Inside a child's handheld device, the flat top of a 26×22 mm steel can faces a soft lithium pouch cell, 30×42 mm, across a gap of 1.15 mm. When the device is dropped or squeezed, the can's edges must not dent the pouch; as the cell ages, its middle swells and needs that gap. Supply 50,000 a year of a part that guards the cell without loading it in normal use, and that stays put while the case is open.

Swelling and impact ask for opposite things: empty space in the middle, padding at the edges. A frame gives both. It covers the can's whole 26 × 22 mm outline in a band 4 mm wide, so foam lies over every edge, and its 18 × 14 mm window leaves the full 1.15 mm for the cell's middle.

The foam is 1 mm thick, so a new cell of nominal thickness sits 0.15 mm clear of it and carries no load. A plain pad of the same thickness would leave the swelling middle only that 0.15 mm before it pressed on the foam. Self-adhesive sheet stays on the can during assembly, and a steel-rule die cuts outline and window in one stroke.

The part in CadQuery (millimetres):

```python
"""Cell cushion."""

import cadquery as cq

CUSHION_WEB = 4
SHIELD = (26, 22, 1.8)
CELL_CUSHION = (*SHIELD[:2], 1)  # covers the can's edges


def pad(width, height, thickness, corner, window=None):
    """A flat piece cut from sheet; window is (width, height, corner)."""
    part = cq.Workplane("XY").box(
        width, height, thickness, centered=(True, True, False)
    ).edges("|Z").fillet(corner)
    if window:
        window_width, window_height, window_corner = window
        opening = cq.Workplane("XY").box(
            window_width, window_height, thickness, centered=(True, True, False)
        ).edges("|Z").fillet(window_corner)
        part = part.cut(opening)
    return part


def grown(size, margin):
    return size[0] + 2 * margin, size[1] + 2 * margin


result = pad(*CELL_CUSHION, 1, (*grown(CELL_CUSHION, -CUSHION_WEB), 1))
```
